The chamber of our benchtop centrifuge needs a liner that holds spills and wipes clean. Four leaking plates release 154 ml of sample; cleaning is with 70% ethanol.

Heights count from the top of the steel guard ring, radii from the spindle. The ring's wall runs from radius 168 to 172.8 and carries the liner. The deck's underside is 3.9 mm above it, and a gasket presses down between them at radius 170. The swinging buckets reach radius 157, and their corners dip to 130.8 mm below the ring's top. The motor's body, 60 mm in radius, starts 144.8 mm below and moves a little on soft mounts. The drive head comes up through the middle, inside a rubber boot that clips into a 96 mm hole, covers the floor out to radius 54 and stands 14 mm high.

Burst fragments are the ring's business. Volume is 3,000 a year.

Spilt samples may be salty and sit for a while, so the bowl is 304 stainless, and seamless. It is deep-drawn from 0.91 mm sheet. The blank is about √(326² + 4 x 326 x 137) = 530 mm across, 1.6 times the bowl's diameter, which this steel normally allows in one draw.

The inside radius is 163 mm. That leaves 6 mm to the buckets, and 4 mm between the bowl and the guard ring. The floor lies 136.6 mm below the ring's top: about 6 mm under the buckets' lowest corners, with 7 mm between its underside and the motor.

A corner radius of 22 mm lets the metal flow in the draw and leaves no crevice for a cloth to miss. The rim turns out to radius 172, so it rests on the ring and the gasket can press on it.

The 96 mm hole is pierced after drawing, so that it stays round for the boot. The spill stands 154,000 / (π x (148² − 54²)) = 2.6 mm deep, far below the boot's 14 mm.

CAD program (build123d, mm):

```python
"""Bowl. The spindle is the z axis; z = 0 is the top of the bowl's floor, 136.6 mm below the guard ring's top. BOWL_FLOOR and BOWL_RIM are heights above the bench."""

from build123d import *

THIN = 0.91
BOWL_R = 163
BOWL_FLOOR = 116
BOWL_RIM = 253.5
BOWL_HOLE = 48
RING_R = 168


def turned(profile):
    """A solid of revolution about z, from (radius, height) corners; a third number rounds that corner."""
    with BuildPart() as part:
        with BuildSketch(Plane.XZ):
            add(rounded(profile))
        revolve(axis=Axis.Z)
    return part.part


def rounded(corners):
    """A polygon; a third number rounds that corner."""
    with BuildSketch() as outline:
        add(Face(Wire.make_polygon([c[:2] for c in corners])).located(Location()))
        for x, y, r in (c for c in corners if len(c) > 2):
            fillet(outline.vertices().sort_by_distance((x, y, 0))[0], r)
    face = outline.face()
    return face if face.normal_at().Z > 0 else -face


def bowl_line(lift=0):
    """The inside of the bowl, or with lift = THIN its outside."""
    return [(BOWL_R + lift, -lift, 22 + lift), (BOWL_R + lift, BOWL_RIM - BOWL_FLOOR - lift, 4 + THIN - lift)]


rim, top = RING_R + 4, BOWL_RIM - BOWL_FLOOR

result = turned([(BOWL_HOLE, 0), *bowl_line(), (rim, top), (rim, top - THIN), *reversed(bowl_line(THIN)), (BOWL_HOLE, -THIN)])
```
